Fourteen times a year, a pair of bearings in a lunar rover needs its outer rings held apart in a 37 mm bore. In five places of each rover the bearings are angular-contact, 9 mm wide, back to back in a seat 29 mm long; in the other two they are ball bearings 7 mm wide in a seat of 25 mm. A threaded ring clamps the outer rings. The inner rings have a spacer of their own, at most 28 mm across, and a lock nut. The flat of the outer rings' faces begins at a diameter of 33 mm. The angular-contact pairs must keep their light built-in preload over wide swings in temperature.

Both seats leave the same gap: 29 - 18 and 25 - 14 are each 11 mm, so one spacer serves all seven places.

Preload depends on the difference in length between this ring and the spacer inside it. I turn it from tube and then grind it together with its mate, equal within 0.002 mm. The nut can then be tightened fully, and the bearings' own preload remains. Stainless 303 for both spacers lets them grow alike with temperature, and doesn't rust in storage.

The outside is 36.9 mm, so the ring slides into the bore and doesn't steer the bearings. The bore of 33.5 mm keeps its faces on the flat of the outer rings, clear of balls and cage, and well clear of the inner spacer. The wall of 1.7 mm has a section of 188 mm², so 1 kN of clamping gives only 5 MPa. Small chamfers keep burrs off the ground faces.

The model, in OpenSCAD:

```openscad
// Outer spacer.

$fn = 96;

SEAT_D = 37;
SHOULDER_D = 33.5;
SPACER_L = 11;

module sleeve(bore, d, length, edge = 0.3) {
    rotate_extrude()
        polygon([
            [bore / 2 + edge, 0],
            [d / 2 - edge, 0],
            [d / 2, edge],
            [d / 2, length - edge],
            [d / 2 - edge, length],
            [bore / 2 + edge, length],
            [bore / 2, length - edge],
            [bore / 2, edge]
        ]);
}

sleeve(SHOULDER_D, SEAT_D - 0.1, SPACER_L);
```
